Someone reaching behind a running breathing machine must not switch it off by accident. The main switch sits in a flat upright panel: its round bezel is 23 mm across and 2 mm high, and its rocker stands up to 4.4 mm off the panel. Design a guard that stops a hand or the edge of a trolley but lets one fingertip work the rocker. The panel offers two M4 threads on the switch's horizontal centre line, 24 mm to each side. Expect knocks and indoor use; the run is 25 a year.

A hinged flap would need a second hand and could be left open. A fixed collar has nothing to forget. Its bore is 28 mm, which clears the 23 mm bezel and admits a fingertip. At 12 mm high, its rim stands 7.6 mm above the rocker, so a palm or a flat edge lands on the rim first.

The collar's wall is 3 mm. Two lugs, 14 mm wide and 6 mm thick, run out to the M4 screws, far enough for a 9 mm washer to clear the collar. The rim has a 0.8 mm chamfer for the finger.

I print it in PETG, flat on its back, so it needs no support. It is filled solid because it has to take knocks, and it is small enough that this costs little time.

The model, in CadQuery:

```python
"""Switch guard. A hand or an edge stops on its rim; only a fingertip reaches the rocker."""

import cadquery as cq

CLEAR = {3: 3.4, 4: 4.5, 5: 5.5}  # clearance holes
GUARD_BORE, GUARD_WALL, GUARD_H, GUARD_EDGE = 28, 3, 12, 0.8  # a collar round the main switch, whose rocker stands 4.4 high
GUARD_SCREW_X, GUARD_LUG = 24, (14, 6)  # width, thickness

collar = cq.Workplane("XY").circle(GUARD_BORE / 2 + GUARD_WALL).extrude(GUARD_H)

guard = (
    cq.Workplane("XY")
    .slot2D(2 * GUARD_SCREW_X + GUARD_LUG[0], GUARD_LUG[0])
    .extrude(GUARD_LUG[1])
    .union(collar)
    .faces(">Z")
    .workplane(origin=(0, 0, 0))
    .hole(GUARD_BORE)
    .faces(">Z")
    .edges()
    .chamfer(GUARD_EDGE)
    .faces(">Z")
    .workplane(origin=(0, 0, 0))
    .pushPoints([(-GUARD_SCREW_X, 0), (GUARD_SCREW_X, 0)])
    .hole(CLEAR[4])
)

result = guard
```
